Two hand-operated fittings at the back of a cleaning robot, its charging socket and its brake-release knob, need a firm seat behind the covers. One bracket should suit both, which makes 2,000 a year.

Both fittings have an M22 barrel with 10 mm of thread, a front flange up to 30 mm across and a 4 mm nut, 26 mm across flats. Behind the nut, the barrels run on up to 44 mm from the flange.

From the flange's seat (y = 0, rearward positive) and the sheet-metal floor that the bracket stands on (z = 0):
- barrel axis level, along y, at z = 32;
- two M5 threads in the floor at x = ±9, y = −19;
- at the charging socket only, a camera stands to one side, from y = −8 to y = 16. Its near end is a half-round of 12.5 mm radius about x = 26.5, z = 62.

People push and pull along the axis with up to 100 N. Spilt water may reach the bracket.

A folded angle does this: a foot on the floor and an upright for the barrel. I laser-cut it from 3 mm S235, fold it and zinc-plate it.

The upright has a 22.4 mm hole at 32 mm. It is 42 mm wide and 52 mm high, so the 30 mm flange bears on metal all round, with 5 mm or more to spare. Sheet and nut take 7 mm of the 10 mm thread.

A push of 100 N acts 32 mm above the floor: 3.2 N m on the 31 × 3 mm that the screw holes leave of the foot, or 69 MPa, so 3 mm is enough without a gusset.

The foot points forward, under the barrel, and is 30 mm long with two 5.5 mm holes. Its screws go in before the barrel, which then covers them. The upper corners are rounded by 5 mm for the hands that work there, and for the camera: the rounded corner passes it by 0.8 mm, where a square one would hit it by 1.1 mm.

CAD program (build123d, mm):

```python
"""Socket bracket."""

from functools import cache
from build123d import *

X, Y, Z = Vector(1, 0, 0), Vector(0, 1, 0), Vector(0, 0, 1)
SIDES = (1, -1)
CUT, KEEP = Mode.SUBTRACT, Mode.INTERSECT
SHEET = 3
BEND_R = {3: 4, 4: 5, 6: 8, 8: 10}  # inside radius by thickness
CLEAR = {3: 3.4, 4: 4.5, 5: 5.5, 6: 6.6, 8: 9}  # ISO 273 medium
FLANGE, FLANGE_HOLE = 30, 19  # a folded edge, and its screws from the outer face
BRACKET_FEET = [(s * 9, -FLANGE_HOLE) for s in SIDES]
CHARGE_H = 32


def on(at, way, across=None):
    """The plane at a point whose z points along way."""
    way = Vector(way)
    return Plane(at, x_dir=across or (X if abs(way.X) < 1e-9 else Z.cross(way)), z_dir=way)


def rod(at, way, d, length, mode=Mode.ADD):
    add(Solid.make_cylinder(d / 2, length, on(at, way)), mode=mode)


def holes(points, way, d, depth):
    add([Solid.make_cylinder(d / 2, depth, on(at, way)) for at in points], mode=CUT)


def outline(points, plane=Plane.XY):
    """A polygon; a corner with a third number is rounded by it."""
    corners = [p[:2] for p in points]
    clockwise = sum(a[0] * b[1] - a[1] * b[0] for a, b in zip(corners, corners[1:] + corners[:1])) < 0
    with BuildSketch(plane) as shape:
        Polygon(*(corners[::-1] if clockwise else corners), align=None)
        for u, v, r in (p for p in points if len(p) == 3):
            fillet(shape.vertices().sort_by_distance((u, v, 0))[0], r)
    return shape.sketch


def both_sides(half):
    """The corners of an outline from those of its +x half."""
    return [*half, *((-p[0], *p[1:]) for p in reversed(half))]


def folded(path, t, plane):
    """The section of bent sheet: path is one face of it, and the metal lies to its left."""
    points = [Vector(p) for p in path]
    lefts = [Z.cross(b - a).normalized() for a, b in zip(points, points[1:])]
    near, far = [], []
    for point, before, after in zip(points, [lefts[0], *lefts], [*lefts, lefts[-1]]):
        other, turn = point + (before + after) * (t / (1 + before.dot(after))), before.cross(after).Z
        near.append((point.X, point.Y, BEND_R[t] + t * (turn > 0))[: 3 if turn else 2])
        far.append((other.X, other.Y, BEND_R[t] + t * (turn < 0))[: 3 if turn else 2])
    return outline(near + far[::-1], plane)


def angle_bracket(width, height, feet, foot_hole=CLEAR[5]):
    """An L of sheet: its upright's outer face is y = 0, and its foot points to -y."""
    extrude(folded([(-FLANGE, 0), (0, 0), (0, height)], SHEET, Plane.YZ), width / 2, both=True)
    extrude(outline(both_sides([(width / 2, -1), (width / 2, height, 5)]), Plane.XZ), FLANGE, mode=KEEP)
    holes(feet, Z, foot_hole, SHEET)


@cache
def make_socket_bracket():
    with BuildPart() as bracket:
        angle_bracket(42, CHARGE_H + 20, BRACKET_FEET)
        rod((0, 0, CHARGE_H), -Y, 22.4, SHEET, CUT)
    return bracket.part


result = make_socket_bracket()
```
